Heated bar that shares melt among four nozzles; 200 a year. Datum: nozzle face centre; x along, y toward supply, z toward machine.

- Outlets: 6 mm, x ±40, ±120.
- Inlet bushing: M16 x 1 at z 36, sealing 9.5 deep, bore 8.
- Plugs at z 18, 3 mm keys: noses 8.5, lands 7 beyond the turns, shanks 10.8, M12 x 1 screws; along y from x 0 (key +z), ±80 (keys outward); along x from (80, −14), key +y. One along x from (120, 0), key −z: 6.5, 6, 8.8, M10 x 1.
- Two 5.9 mm fillers, inlet to inner outlets.
- Two heaters, 7.5 x 6, bend radius 14, leaving at x ±11.
- M4 pad screws over outlets; side M4 at x 68, 100, 130; 3 mm probe at x 60.
- Nozzle plate: M6 at (±153, ±25.5), 0.47 growth; dowels 6 at centre, 8 at x 155.
- 200 MPa every shot, 300 °C.

Pressure that returns with every shot is hardest on the sharp crossings of the channels, so I choose H13 and harden it to 48 HRC. The bar is milled from annealed plate, and its long channels are gun drilled from one end. The last grind and honing follow the hardening.

Runner, links and branches lie at mid-thickness. That leaves 18 − 4 − 8 = 6 mm of steel between the 8 mm runner's level and an 8 mm deep heater groove in each face. An undercut in both flanks holds the heater once it is pressed out, 2 mm below the face.

The heater's 14 mm bend toward the supply ends at y 34, just outside a 66 mm wide bar. A tab out to y 47 gives the groove a straight end.

The bar is fixed at its centre dowel and grows from there. The M6 holes are 7 mm, which gives 0.5 mm a side for 0.47 of growth. The end dowel slides in an 8.1 mm slot, whose floor edge is rounded 0.5 so that no sharp root meets the quench.

The part in FreeCAD (millimetres):

```python
"""Block."""

from math import radians, sin, tan

import FreeCAD as App
import Part
from FreeCAD import Vector

LENGTH, WIDTH, THICK, CORNER = 322, 66, 36, 5
TAB_Y, TAB_TIP, TAB_SLOPE = 47, 54, 30
TAB_ROOT_R = 12  # left by the cutter
SLOT_W, SLOT_DEPTH, SLOT_X = 8.1, 5, 153.5  # slides on the end dowel, 8 m6
SLOT_R = 0.5  # no sharp root in the quench
BOLT_X, BOLT_Y, BOLT_HOLE = 153, 25.5, 7  # M6, with room for the bar to grow
PITCH = 80  # from drop to drop, cold; the nozzles stand at the hot pitch, 80.2
INLET_D, INLET_MOUTH = 16, 19
INLET_DEPTH, INLET_TAP = 9.5, 7.5  # the inlet bushing is screwed in, M16 x 1 at 70 Nm, and seals on the flat floor
FINE = 1  # pitch of all fine threads
GROOVE_W = 7.5
GROOVE_DEPTH, GROOVE_R = 8, 1.5
CRIMP_W, CRIMP_H, CRIMP_DEPTH = 8, 1.5, 4.5  # undercut in both flanks, into which the sheath is pressed
LOOP_X, LOOP_BACK, LOOP_FRONT, LOOP_WAIST, LOOP_R = 142.5, -25, 23.5, 20, 14  # centre line
JOG_X, JOG_SLOPE, EXIT_X = 49, 20, 11
LEVEL = THICK / 2
MAIN_D, MAIN_Y = 8, -14  # the inlet, the main runner, and the three links that join it to the inlet and the branches
BRANCH_D = 6  # one drilling under the drops, which two fillers part into two branches, and the outlets
LIP = 0.25
LEDGE, LEAD_IN, PLAY = 3, 0.2, 0.2  # LEDGE of steel lies between the sealing land and the channel
LOCK_STEP = 4
LOCK_TAP = 12
KEY_GROOVE = 3.05
KEY_DEPTH = 20
KEY_POINT = 0.9
DOWEL_D = 6
DOWEL_DEPTH = 10.5
M4 = 4
M4_PITCH = 0.7
PAD_TAP = 5.1
SENSOR_X, SENSOR_SCREW_X, EARTH_X, CLIP_X = 60, 68, 100, 130
PROBE_L = 22
PROBE_HOLE = 3.1
SIDE_TAP = 8.5


def frame(origin, x_dir, z_dir):
    x_dir, z_dir = Vector(*x_dir), Vector(*z_dir)
    return App.Placement(Vector(*origin), App.Rotation(x_dir, z_dir.cross(x_dir), z_dir, "ZXY"))


def pos(x=0, y=0, z=0):
    return App.Placement(Vector(x, y, z), App.Rotation())


class Seat:
    """Where a plug sits: the origin is the centre of its turn, z points out of the drilling, x to its port and its key."""

    def __init__(self, d, x, y, out, port, reach, start=0):
        self.start, self.reach = start, reach  # z of the honed seat's end, and of the mouth
        self.place = frame((x, y, LEVEL), port, out)
        self.bore, self.land = d + 2 * LIP, d / 2 + LEDGE
        self.lock = d + LOCK_STEP
        self.shank = self.lock - FINE - PLAY


DROPS = [PITCH * k for k in (-1.5, -0.5, 0.5, 1.5)]
SPLITS = [-PITCH, PITCH]
SIDE_SCREWS = [SENSOR_SCREW_X, EARTH_X, CLIP_X]
BOLTS = [(x, y) for x in (-BOLT_X, BOLT_X) for y in (-BOLT_Y, BOLT_Y)]
INLET_SEAT = Seat(MAIN_D, 0, 0, out=(0, 1, 0), port=(0, 0, 1), reach=TAB_Y, start=-BRANCH_D / 2)  # honed past the fillers' ends
SPLITTER_SEATS = [Seat(MAIN_D, x, 0, out=(0, 1, 0), port=(x, 0, 0), reach=WIDTH / 2) for x in SPLITS]
MAIN_SEAT = Seat(MAIN_D, SPLITS[-1], MAIN_Y, out=(1, 0, 0), port=(0, 1, 0), reach=LENGTH / 2 - SPLITS[-1])
DROP_SEAT = Seat(BRANCH_D, DROPS[-1], 0, out=(1, 0, 0), port=(0, 0, -1), reach=LENGTH / 2 - DROPS[-1])
SEATS = [INLET_SEAT, *SPLITTER_SEATS, MAIN_SEAT, DROP_SEAT]
RUNNERS = [(MAIN_D, MAIN_Y, SPLITS[0]), (BRANCH_D, 0, DROPS[0])]  # bore, y, blind end
MACHINE_FACE = pos(z=THICK)
NOZZLE_FACE = frame((0, 0, 0), (-1, 0, 0), (0, 0, -1))
TAB_SIDE = frame((0, WIDTH / 2, THICK / 2), (1, 0, 0), (0, 1, 0))
LOWER_END = frame((LENGTH / 2, 0, 0), (0, 1, 0), (1, 0, 0))
DOWN = Vector(0, 0, -1)


def rounded_wire(points, radii):
    """A wire through `points`; `radii` belong to the points between the ends, and 0 leaves a sharp corner."""
    edges, start = [], points[0]
    for before, corner, after, r in zip(points, points[1:], points[2:], radii):
        if r == 0:
            edges.append(Part.LineSegment(start, corner).toShape())
            start = corner
            continue
        a = (before - corner).normalize()
        b = (after - corner).normalize()
        half_angle = a.getAngle(b) / 2
        first = corner + a * (r / tan(half_angle))
        last = corner + b * (r / tan(half_angle))
        middle = corner + (a + b).normalize() * (r / sin(half_angle) - r)
        edges.append(Part.LineSegment(start, first).toShape())
        edges.append(Part.Arc(first, middle, last).toShape())
        start = last
    edges.append(Part.LineSegment(start, points[-1]).toShape())
    return Part.Wire(edges)


def outline():
    root_x = TAB_TIP / 2 + (TAB_Y - WIDTH / 2) / tan(radians(TAB_SLOPE))
    half = [(LENGTH / 2 - CORNER, -WIDTH / 2), (LENGTH / 2, CORNER - WIDTH / 2), (LENGTH / 2, WIDTH / 2 - CORNER),
            (LENGTH / 2 - CORNER, WIDTH / 2), (root_x, WIDTH / 2), (TAB_TIP / 2, TAB_Y)]
    points = [Vector(x, y, 0) for x, y in half + [(-x, y) for x, y in reversed(half)] + half[:1]]
    radii = [TAB_ROOT_R if abs(abs(p.x) - root_x) < 0.01 else 0 for p in points[1:-1]]
    return Part.Face(rounded_wire(points, radii))


def heater_path():
    jog_end = JOG_X + (LOOP_FRONT - LOOP_WAIST) / tan(radians(JOG_SLOPE))
    half = [(EXIT_X, TAB_Y), (EXIT_X, LOOP_WAIST), (JOG_X, LOOP_WAIST), (jog_end, LOOP_FRONT), (LOOP_X, LOOP_FRONT), (LOOP_X, LOOP_BACK)]
    points = [Vector(x, y, 0) for x, y in half + [(-x, y) for x, y in reversed(half)]]
    return rounded_wire(points, [LOOP_R] * (len(points) - 2))


def heater_loop():
    """What fills the groove under a face at z = 0."""
    half = [(GROOVE_W / 2, 0), (GROOVE_W / 2, CRIMP_H - CRIMP_DEPTH), (CRIMP_W / 2, CRIMP_H - CRIMP_DEPTH),
            (CRIMP_W / 2, -CRIMP_DEPTH), (GROOVE_W / 2, -CRIMP_DEPTH), (GROOVE_W / 2, -GROOVE_DEPTH)]
    points = [Vector(EXIT_X + x, TAB_Y, z) for x, z in half + [(-x, z) for x, z in reversed(half)] + half[:1]]
    radii = [GROOVE_R if abs(p.z + GROOVE_DEPTH) < 0.01 else 0 for p in points[1:-1]]
    section = rounded_wire(points, radii)
    return heater_path().makePipeShell([section], True, False).removeSplitter()


def end_slot():
    """The slot in the end at +x, under a face at z = 0; it runs out past the end."""
    r, far = SLOT_W / 2, LENGTH - SLOT_X
    arc = Part.Arc(Vector(SLOT_X, r, -SLOT_DEPTH), Vector(SLOT_X - r, 0, -SLOT_DEPTH), Vector(SLOT_X, -r, -SLOT_DEPTH))
    sides = [(SLOT_X, -r), (far, -r), (far, r), (SLOT_X, r)]
    lines = [Part.LineSegment(Vector(*p, -SLOT_DEPTH), Vector(*q, -SLOT_DEPTH)) for p, q in zip(sides, sides[1:])]
    slot = Part.Face(Part.Wire([c.toShape() for c in [arc, *lines]])).extrude(Vector(0, 0, SLOT_DEPTH))
    floor = [e for e in slot.Edges if abs(e.CenterOfMass.z + SLOT_DEPTH) < 0.01 and e.CenterOfMass.x < far - 0.01]
    return slot.makeFillet(SLOT_R, floor)


def placed(shape, place):
    return shape.transformed(place.toMatrix())


def hole(place, r, depth):
    """A drilling that goes down from `place`, along its -z."""
    return placed(Part.makeCylinder(r, depth, Vector(0, 0, 0), DOWN), place)


def tapped_hole(place, d, pitch, depth):
    return [hole(place, d / 2, depth), hole(place, (d - pitch) / 2, depth + 1.5 * pitch)]


plan, groove, slot = outline(), heater_loop(), end_slot()
block = plan.extrude(Vector(0, 0, THICK))
cuts = [placed(groove, face) for face in (MACHINE_FACE, NOZZLE_FACE)]
for face in (MACHINE_FACE, NOZZLE_FACE):
    for angle in (0, 180):
        turn = App.Placement(Vector(0, 0, 0), App.Rotation(Vector(0, 0, 1), angle))
        cuts.append(placed(slot, face * turn))
for x, y in BOLTS:
    cuts.append(Part.makeCylinder(BOLT_HOLE / 2, THICK, Vector(x, y, 0)))

cuts.append(hole(MACHINE_FACE, INLET_D / 2, INLET_TAP))
cuts.append(Part.makeCone(INLET_MOUTH / 2, INLET_D / 2, (INLET_MOUTH - INLET_D) / 2, Vector(0, 0, THICK), DOWN))
cuts.append(hole(MACHINE_FACE, (INLET_D - FINE) / 2, INLET_DEPTH))
cuts.append(hole(MACHINE_FACE, MAIN_D / 2, THICK - LEVEL))
for x in DROPS:
    cuts += tapped_hole(MACHINE_FACE * pos(x), M4, M4_PITCH, PAD_TAP)

# Runners from the lower end, links from the tab's side, outlets from the nozzle face
for d, y, blind_end in RUNNERS:
    cuts.append(hole(LOWER_END * pos(y, LEVEL), d / 2, LENGTH / 2 - blind_end))
    cuts.append(Part.makeSphere(d / 2, Vector(blind_end, y, LEVEL)))
for x in (0, *SPLITS):
    cuts.append(hole(TAB_SIDE * pos(x), MAIN_D / 2, WIDTH / 2 - MAIN_Y))
for x in DROPS:
    cuts.append(hole(NOZZLE_FACE * pos(x), BRANCH_D / 2, LEVEL))

# Each plug's seat, sealing land, shank bore, lock thread and key groove
for seat in SEATS:
    r = seat.bore / 2
    key_end = seat.reach - KEY_DEPTH
    cuts.append(placed(Part.makeCylinder(r, seat.land - seat.start, Vector(0, 0, seat.start)), seat.place))
    cuts.append(placed(Part.makeCone(r, r + LEAD_IN, LEAD_IN, Vector(0, 0, seat.land - LEAD_IN)), seat.place))
    mouth = seat.place * pos(z=seat.reach)
    cuts.append(hole(mouth, (seat.lock - FINE) / 2, seat.reach - seat.land))
    cuts.append(hole(mouth, seat.lock / 2, LOCK_TAP))
    cuts.append(placed(Part.makeCylinder(KEY_GROOVE / 2, KEY_DEPTH, Vector(seat.shank / 2, 0, key_end)), seat.place))
    cuts.append(placed(Part.makeCone(0, KEY_GROOVE / 2, KEY_POINT, Vector(seat.shank / 2, 0, key_end - KEY_POINT)), seat.place))

cuts.append(hole(NOZZLE_FACE, DOWEL_D / 2, DOWEL_DEPTH))
cuts.append(hole(TAB_SIDE * pos(SENSOR_X), PROBE_HOLE / 2, PROBE_L))
for x in SIDE_SCREWS:
    cuts += tapped_hole(TAB_SIDE * pos(x), M4, M4_PITCH, SIDE_TAP)

for tool in cuts:
    block = block.cut(tool)

result = block.removeSplitter()
Part.show(result)
```
